Design a servo's middle case, 200,000 a year. Millimetres; x, y from its centre, z from the servo's foot.

- Bottom cover: seam z 6.2, 28.2 x 13.2; lips 0.8 high, 0.5 inset, to x ±9.8, y ±2.9.
- Top cover: meets the deck at z 19.2, 28 x 13; needs locating.
- Motor, x 7: can 12, flats 10, face z 17.6; bush 4 x 0.7 high.
- Sensor, x -6.7: 11, flats 9.6, face z 16.4.
- Bearing bush, x -6.7: 3 x 2, top z 19.2; 43 N sideways, plus pushes down.
- Output shaft, x -6.7: 1.77 above the bush, 1.17 through it and down into the sensor.
- Gear pin, x 0.3: 1.17, foot z 17.9, knurled over its lowest 1.3.
- Wheels to support: 11.74 across, underside z 19.4, x 0.3; 11.65, z 20.9, x -6.7.
- Board below: top z 2.5, 0.8 thick, edge notches 1.0 wide at x -0.6, y ±4.9.
- Screws 1.4 at ±12.35, ±4.8.
- Grommet: waist 4.7 x 2.6, -x wall, from z 7.

Keep motor-to-pin spacing 6.65 to 6.79.

One moulding holds the lower ends of all three axes, so their spacing there comes from one tool. PA6 takes press fits and is cheap at this volume. The walls draft by 0.5 degrees.

The deck is 1.6 mm thick. A 3.98 mm hole grips the motor's bush and alone locates the motor; the pocket stays at least 0.1 mm clear of the can. Small crush ribs hold the sensor. The bearing bush stands on a 0.8 mm floor, which takes pushes.

A low pad and a 6 mm boss stop 0.05 mm under the two wheels. The boss is cut back 0.8 mm from its axis, so that the lower wheel passes. Plastic between the motor and sensor seats is cored out.

Two legs reach down to the board, with 0.9 mm pegs for its notches. On the deck, 0.5 mm ribs and two hollow dowels, 2.4 mm across with 0.4 mm walls, locate the top cover and let two of the screws through.

The model, in build123d:

```python
"""Middle case."""

from math import radians, tan
from typing import NamedTuple
from build123d import *

CASE_L = 28
CASE_W = 13
CORNER_R = 0.7
SEAM_Z, DECK_Z = 6.2, 19.2
DRAFT = 0.5
WALL = 1.0
DECK_T = 1.6
SKIRT_T, SKIRT_H = 0.5, 0.8  # the middle case laps over the bottom cover's four lips
LIP_END_X, LIP_END_Y = 9.8, 2.9  # the lips stop short of the corners, which butt with their whole wall
SCREW_X, SCREW_Y, SCREW_HOLE = 12.35, 4.8, 1.75
COLUMN_R = 1.65  # round each screw
OPEN_END_X = 9  # the motor's seat ends here; its two screws stand free in the corners
DOWEL_D, DOWEL_BORE, DOWEL_H = 2.4, 1.6, 1.3
RIB_INSET, RIB_T, RIB_H, RIB_R = 0.55, 0.65, 0.5, 0.25
RIB_END_X, RIB_END_Y, RIB_GAP, SILL_H = 9.7, 2.3, 3.3, 0.1  # the long ribs drop to a sill for the first wheel
DISH_D, DISH_DEPTH = 10, 0.6
PLINTH_L, PLINTH_W, PLINTH_H, PLINTH_R = 7, 8.6, 0.3, 1.5  # under the second wheel
PAD_D, PAD_H = 2.6, 0.15  # thrust pad under the first gear
REST_D, REST_CUT = 6, 0.8  # boss on which the second gear rests, cut back for the first wheel
SEAT_WALL, CORING_Y, INNER_R = 0.8, 2.0, 0.3
LEAD_IN, THIN_LEAD_IN = 0.3, 0.2  # the smaller one stands on both parts of a fit whose walls are thin
SEAT_PRESS = 0.1  # crush ribs in nylon
DECK_BUSH_PRESS = 0.05
PIN_PRESS = 0.01  # on the knurl's mean diameter; its crests bite 0.15 more
PILOT_PRESS = 0.02  # the motor's bush in the deck's hole, which alone locates it
MOTOR_ROOM = 0.2  # round the motor's can
RUN = 0.03
SLIP = 0.1
END_PLAY = 0.05  # between the boss and the second wheel
OUTPUT_X, CENTRES, MOTOR_CENTRES = -6.7, 7.0, 6.7
PIN_X = OUTPUT_X + CENTRES
MOTOR_X = PIN_X + MOTOR_CENTRES


class Gear(NamedTuple):
    """Involute teeth, and the heights of their two faces above the servo's foot."""

    module: float
    teeth: int
    shift: float
    low: float
    high: float
    thinning: float = 0.06  # of a module, for backlash
    pressure_angle: float = 20

    @property
    def tip_d(self):
        return self.module * (self.teeth + 2 + 2 * self.shift)

    @property
    def root_d(self):
        return self.module * (self.teeth - 2.5 + 2 * self.shift)

    @property
    def width(self):
        return self.high - self.low

    @property
    def backlash(self):
        return self.thinning * self.module


FIRST_WHEEL = Gear(0.2, 58, -0.65, 19.4, 20.2)
SECOND_WHEEL = Gear(0.25, 45, -0.2, 20.9, 22.1)
PIN_BORE = 1.2
PIN_L = 11.5
PIN_TOP = 29.4
PIN_D = PIN_BORE - RUN
DECK_BUSH_D = 3
DECK_BUSH_L = 2
BOSS_D, BOSS_HOLE = 5, 1.6  # under the deck; its floor bears the bush and a push on the output
MOTOR_D, MOTOR_FLATS, MOTOR_L = 12, 10, 15
MOTOR_FACE_Z = DECK_Z - DECK_T
MOTOR_BUSH_D = 4
INSULATOR_T = 0.1  # between the can and the board
SEAT_H = 3.4  # both seats reach this far below the motor's face
SEAT_Z = MOTOR_FACE_Z - SEAT_H
CRUSH_R, CRUSH_PITCH = 0.4, 3.6  # ribs in the sensor's seat
POT_D = 11
POT_FLATS = 9.6
POT_FACE_Z = DECK_Z - DECK_BUSH_L - SEAT_WALL
BOARD_T = 0.8
BOARD_TOP = MOTOR_FACE_Z - MOTOR_L - INSULATOR_T
LEG_X, LEG_Y, LEG_T, LEG_W = -0.6, 4.65, 1.25, 1.8  # two legs of the middle case bear on the board
PEG_Y, PEG_D = 4.9, 0.9  # their pegs stand in notches of its edges
NOTCH_W, NOTCH_H = 4.4, 2.6
GEAR_GAP = 0.2
CORNERS = [(sx, sy) for sx in (-1, 1) for sy in (-1, 1)]
SCREWS = [(sx * SCREW_X, sy * SCREW_Y) for sx, sy in CORNERS]
DOWELS = [(-SCREW_X, -SCREW_Y), (SCREW_X, SCREW_Y)]
FLARE = (DECK_Z - SEAM_Z) * tan(radians(DRAFT))  # how much wider a side is at the seam than at the deck
UP = (Align.CENTER, Align.CENTER, Align.MIN)
DOWN = (Align.CENTER, Align.CENTER, Align.MAX)


def level(z):
    return Plane.XY.offset(z)


def underside(x, y, z):
    """The place of a hole that runs upward."""
    return Location((x, y, z), (180, 0, 0))


def drafted(outline, start, end):
    """The outline drawn from one height to another, narrowing by the draft as it goes."""
    way = (0, 0, 1 if end > start else -1)
    with BuildPart(mode=Mode.PRIVATE) as prism:
        extrude(level(start) * outline, abs(end - start), dir=way)
        draft(prism.faces().filter_by(Plane.XY, reverse=True), Plane((0, 0, start), z_dir=way), DRAFT)
    return prism.part


def disc(diameter, x=0.0):
    with BuildSketch(mode=Mode.PRIVATE) as outline:
        with Locations((x, 0)):
            Circle(diameter / 2)
    return outline.sketch


def rounded(length, width, radius):
    with BuildSketch(mode=Mode.PRIVATE) as outline:
        RectangleRounded(length, width, radius)
    return outline.sketch


def case_outline(grow=0.0):
    """The case seen from above, grown on every side."""
    return rounded(CASE_L + 2 * grow, CASE_W + 2 * grow, max(CORNER_R + grow, 0.2))


def room_outline(grow=0.0, columns=CORNERS):
    """The room inside the walls, between the screw columns. In a corner without a column it takes in the screw's way."""
    half_l, half_w = CASE_L / 2 - WALL + grow, CASE_W / 2 - WALL + grow
    with BuildSketch(mode=Mode.PRIVATE) as outline:
        Rectangle(2 * half_l, 2 * half_w)
        with Locations(*[(sx * (SCREW_X + COLUMN_R), sy * (SCREW_Y + COLUMN_R)) for sx, sy in columns]):
            RectangleRounded(4 * COLUMN_R - 2 * grow, 4 * COLUMN_R - 2 * grow, COLUMN_R - grow, mode=Mode.SUBTRACT)
        fillet([v for v in outline.vertices() if (abs(v.X) > half_l - INNER_R) != (abs(v.Y) > half_w - INNER_R)], INNER_R)
        for place, corner in zip(SCREWS, CORNERS):
            if corner not in columns:
                with Locations(place):
                    Circle(SCREW_HOLE / 2 + grow)
    return outline.sketch


def lower_room_outline(start_x=-CASE_L / 2):
    """The room at the seam, from start_x to the motor's end, where the can leaves no room for columns."""
    with BuildSketch(mode=Mode.PRIVATE) as outline:
        add(room_outline(FLARE, [corner for corner in CORNERS if corner[0] < 0]))
        with Locations((start_x, 0)):
            Rectangle(CASE_L, CASE_W, align=(Align.MIN, Align.CENTER), mode=Mode.INTERSECT)
    return outline.sketch


def lap_outline(grow, end_gap=0.0):
    """The cross whose four ends are the bottom cover's lips, or their rebates."""
    with BuildSketch(mode=Mode.PRIVATE) as outline:
        Rectangle(2 * (LIP_END_X + end_gap + grow), CASE_W + 2 * (FLARE - SKIRT_T + grow))
        Rectangle(CASE_L + 2 * (FLARE - SKIRT_T + grow), 2 * (LIP_END_Y + end_gap + grow))
    return outline.sketch


def flatted(diameter, flats, x=0.0):
    """A circle with two flats along x."""
    with BuildSketch(mode=Mode.PRIVATE) as outline:
        with Locations((x, 0)):
            Circle(diameter / 2)
            Rectangle(diameter + 1, flats, mode=Mode.INTERSECT)
    return outline.sketch


def motor_pocket():
    """Clear of the can all round; its flats only guide the motor in."""
    return flatted(MOTOR_D + MOTOR_ROOM + 2 * FLARE, MOTOR_FLATS + MOTOR_ROOM + 2 * FLARE, MOTOR_X)


def crush_ribs(diameter, flats, x):
    """Two ribs press on each flat of a can, and one on each end."""
    stand_off = CRUSH_R - SEAT_PRESS / 2
    with BuildSketch(mode=Mode.PRIVATE) as ribs:
        with Locations((x, 0)):
            with GridLocations(CRUSH_PITCH, flats + 2 * stand_off, 2, 2):
                Circle(CRUSH_R)
            with GridLocations(diameter + 2 * stand_off, 0, 2, 1):
                Circle(CRUSH_R)
    return ribs.sketch


rib_x, rib_y = (size / 2 - RIB_INSET - RIB_T / 2 for size in (CASE_L, CASE_W))
with BuildPart() as case:
    add(drafted(case_outline(FLARE), SEAM_Z, DECK_Z))
    # Locating ribs and two hollow dowels for the top cover
    with BuildPart() as ribs:
        with BuildSketch(level(DECK_Z)):
            for start, end in ((-RIB_END_X, PIN_X - RIB_GAP), (PIN_X + RIB_GAP, RIB_END_X)):
                with Locations(((start + end) / 2, -rib_y), ((start + end) / 2, rib_y)):
                    SlotOverall(end - start, RIB_T)
            with GridLocations(2 * rib_x, 0, 2, 1):
                SlotOverall(2 * RIB_END_Y, RIB_T, rotation=90)
        extrude(amount=RIB_H)
        fillet(ribs.edges().group_by(Axis.Z)[-1], RIB_R)
    with Locations((PIN_X, -rib_y, DECK_Z), (PIN_X, rib_y, DECK_Z)):
        Box(2 * (RIB_GAP + RIB_T), RIB_T, SILL_H, align=UP)
    with Locations(*[(x, y, DECK_Z) for x, y in DOWELS]):
        Cylinder(DOWEL_D / 2, DOWEL_H, align=UP)
    chamfer(case.edges().group_by(Axis.Z)[-1], THIN_LEAD_IN)
    # What the gears stand over
    with BuildSketch(level(DECK_Z)):
        add(Pos(OUTPUT_X, 0) * rounded(PLINTH_L, PLINTH_W, PLINTH_R))
        add(disc(FIRST_WHEEL.tip_d + 2 * GEAR_GAP, PIN_X), mode=Mode.SUBTRACT)
    extrude(amount=PLINTH_H)
    with BuildSketch(level(DECK_Z)):
        add(disc(REST_D, OUTPUT_X))
        with Locations((OUTPUT_X + REST_CUT, 0)):
            Rectangle(REST_D, REST_D, align=(Align.MIN, Align.CENTER), mode=Mode.SUBTRACT)
    extrude(amount=SECOND_WHEEL.low - END_PLAY - DECK_Z)
    with Locations((PIN_X, 0, DECK_Z)):
        Cylinder(PAD_D / 2, PAD_H, align=UP)
    with Locations((MOTOR_X, 0, DECK_Z)):
        Cylinder(DISH_D / 2, DISH_DEPTH, align=DOWN, mode=Mode.SUBTRACT)
    # The room under the deck, and the rebates for the bottom cover with their lead-in
    add(drafted(lower_room_outline(), SEAM_Z, SEAT_Z), mode=Mode.SUBTRACT)
    add([drafted(outline, SEAM_Z, MOTOR_FACE_Z) for outline in (motor_pocket(), lower_room_outline(OPEN_END_X))], mode=Mode.SUBTRACT)
    extrude(level(SEAM_Z) * lap_outline(0, SLIP), SKIRT_H, mode=Mode.SUBTRACT)
    extrude(level(SEAM_Z) * lap_outline(THIN_LEAD_IN, SLIP), THIN_LEAD_IN, taper=45, mode=Mode.SUBTRACT)
    # Seats for motor and sensor, with the plastic between them cored out
    extrude(level(SEAT_Z) * flatted(MOTOR_D, MOTOR_FLATS + MOTOR_ROOM + 2 * LEAD_IN, MOTOR_X), LEAD_IN, taper=45, mode=Mode.SUBTRACT)
    add(drafted(flatted(POT_D + 2 * SLIP, POT_FLATS + 2 * SLIP, OUTPUT_X), SEAT_Z, MOTOR_FACE_Z), mode=Mode.SUBTRACT)
    with BuildSketch(level(SEAT_Z + LEAD_IN)):
        add(crush_ribs(POT_D, POT_FLATS, OUTPUT_X))
    extrude(amount=SEAT_H - LEAD_IN)
    with Locations((OUTPUT_X, 0, POT_FACE_Z)):
        Cylinder(BOSS_D / 2, MOTOR_FACE_Z - POT_FACE_Z, align=UP)
    with BuildSketch(mode=Mode.PRIVATE) as coring:
        Rectangle(CENTRES + MOTOR_CENTRES, CASE_W - 2 * WALL)
        Rectangle(CASE_L, 2 * CORING_Y, mode=Mode.SUBTRACT)
        add([disc(MOTOR_D + 2 * SEAT_WALL, MOTOR_X), disc(POT_D + 2 * SEAT_WALL, OUTPUT_X)], mode=Mode.SUBTRACT)
        fillet(coring.vertices(), INNER_R)
    for pocket in coring.faces():
        add(drafted(pocket, SEAT_Z, MOTOR_FACE_Z), mode=Mode.SUBTRACT)
    # Two ribs run on below the seam as legs, with pointed pegs that locate the board
    for side in (-1, 1):
        add(drafted(Pos(LEG_X, side * LEG_Y) * rounded(LEG_T, LEG_W, INNER_R), MOTOR_FACE_Z, BOARD_TOP))
        add(drafted(Pos(LEG_X, side * (LEG_Y + LEG_W / 4)) * rounded(LEG_T, LEG_W, INNER_R), MOTOR_FACE_Z, SEAM_Z + SKIRT_H))
    with Locations((LEG_X, -PEG_Y, BOARD_TOP), (LEG_X, PEG_Y, BOARD_TOP)):
        Cylinder(PEG_D / 2, BOARD_T, align=DOWN)
    chamfer(case.edges().group_by(Axis.Z)[0], LEAD_IN)
    # The screws' ways; beside the motor a funnel leads each into the deck
    for y in (-SCREW_Y, SCREW_Y):
        add(drafted(Pos(0, y) * disc(SCREW_HOLE + 2 * FLARE, -SCREW_X), SEAM_Z, MOTOR_FACE_Z), mode=Mode.SUBTRACT)
    with BuildPart(mode=Mode.SUBTRACT):
        with Locations((SCREW_X, -SCREW_Y, MOTOR_FACE_Z), (SCREW_X, SCREW_Y, MOTOR_FACE_Z)):
            Cone(DOWEL_BORE / 2 + LEAD_IN, DOWEL_BORE / 2, THIN_LEAD_IN, align=UP)
        add(drafted(lower_room_outline(OPEN_END_X), SEAM_Z, MOTOR_FACE_Z + LEAD_IN), mode=Mode.INTERSECT)
    with Locations(*[(x, y, MOTOR_FACE_Z) for x, y in DOWELS]):
        Cylinder(DOWEL_BORE / 2, DECK_T + DOWEL_H, align=UP, mode=Mode.SUBTRACT)
    with Locations(*[(x, y, MOTOR_FACE_Z) for x, y in SCREWS if (x, y) not in DOWELS]):
        Cylinder(SCREW_HOLE / 2, DECK_T, align=UP, mode=Mode.SUBTRACT)
    # The seats of the three axes, each with its lead-in
    with Locations(underside(MOTOR_X, 0, MOTOR_FACE_Z)):
        CounterSinkHole((MOTOR_BUSH_D - PILOT_PRESS) / 2, MOTOR_BUSH_D / 2 + THIN_LEAD_IN - PILOT_PRESS / 2, DECK_T, 90)
    with Locations((PIN_X, 0, DECK_Z + PAD_H)):
        CounterSinkHole((PIN_D - PIN_PRESS) / 2, PIN_D / 2 + THIN_LEAD_IN, DECK_Z + PAD_H - PIN_TOP + PIN_L, 90)
    with Locations((OUTPUT_X, 0, DECK_Z)):
        Cylinder(DECK_BUSH_D / 2 + LEAD_IN, SECOND_WHEEL.low - DECK_Z, align=UP, mode=Mode.SUBTRACT)
        CounterSinkHole((DECK_BUSH_D - DECK_BUSH_PRESS) / 2, DECK_BUSH_D / 2 + LEAD_IN, DECK_BUSH_L, 90)
        Hole(BOSS_HOLE / 2, DECK_Z - POT_FACE_Z)
    with Locations((-CASE_L / 2, 0, SEAM_Z)):  # notch for the grommet
        Box(4 * WALL, NOTCH_W, SKIRT_H + NOTCH_H, align=UP, mode=Mode.SUBTRACT)

result = case.part
```
